- Pivot or guide pin for flat sliding and swinging plates inside a switch box: two for a latch, two for a safety slide, one for a door catch.
- It is fixed for good in a 2 mm steel plate with a 6.1 mm hole.
- The moving plate is 2 mm thick. Its hole, or slot, is 8.3 mm wide. It must move freely under a light spring and must not come off.
- Room: 10 mm on the moving plate's side of the fixed plate and 3 mm on the other.
- Worst load: the slide blocks the handle's pivot against 200 N on a 287 mm handle. Two of these pins, 50 mm apart, take that torque sideways.
- Moved by hand, a few times a day at most; indoors and dry.
- 5,000 a year.

The torque is 200 x 0.287 = 57 N m, so each of the two pins takes 57 / 0.05 = 1.15 kN. On a 6 mm shank that is 41 MPa in shear, and 96 MPa where it bears on the 2 mm plate.

I chose a shoulder rivet. The 8 mm shoulder is 2.4 mm high, so when the tail is staked hard, the moving plate still has 0.4 mm of play. A plain rivet would clamp it. The step from 8 to 6 mm seats on the fixed plate and sets that height without a gauge.

The head is 16 mm across and 2 thick, so it covers an 8.3 mm slot by almost 4 mm on each side. The staked tail is 9 mm across and stands 1.6 mm proud, inside the 3 mm allowed.

C10C is soft enough to head cold and then to stake without cracking. Heading suits 5,000 a year of one size, and all five places use the same piece. It is zinc plated.

The model, in build123d:

```python
"""Wall rivet."""

from build123d import *

WALL = 2
PLAY = 0.2
RIVET_HEAD = 16
SHOULDER_D = 8
SHANK_D = 6


def turned(*profile):
    with BuildPart() as p:
        with BuildSketch(Plane.XZ):
            Polygon((0, profile[0][1]), *profile, (0, profile[-1][1]), align=None)
        revolve(axis=Axis.Z)
    return p.part


staked = True
head = RIVET_HEAD
shoulder = WALL + 2 * PLAY
grip = WALL
staked = staked
r = SHANK_D / 2
s = SHOULDER_D / 2

tail = [(1.5 * r, -grip - 1.6), (1.5 * r, -grip), (r, -grip)] if staked else [(r, -grip - 3.6)]
top = [(head / 2, shoulder), (head / 2, shoulder + 2)] if head else []

result = turned(*tail, (r, 0), (s, 0), (s, shoulder), *top)
```
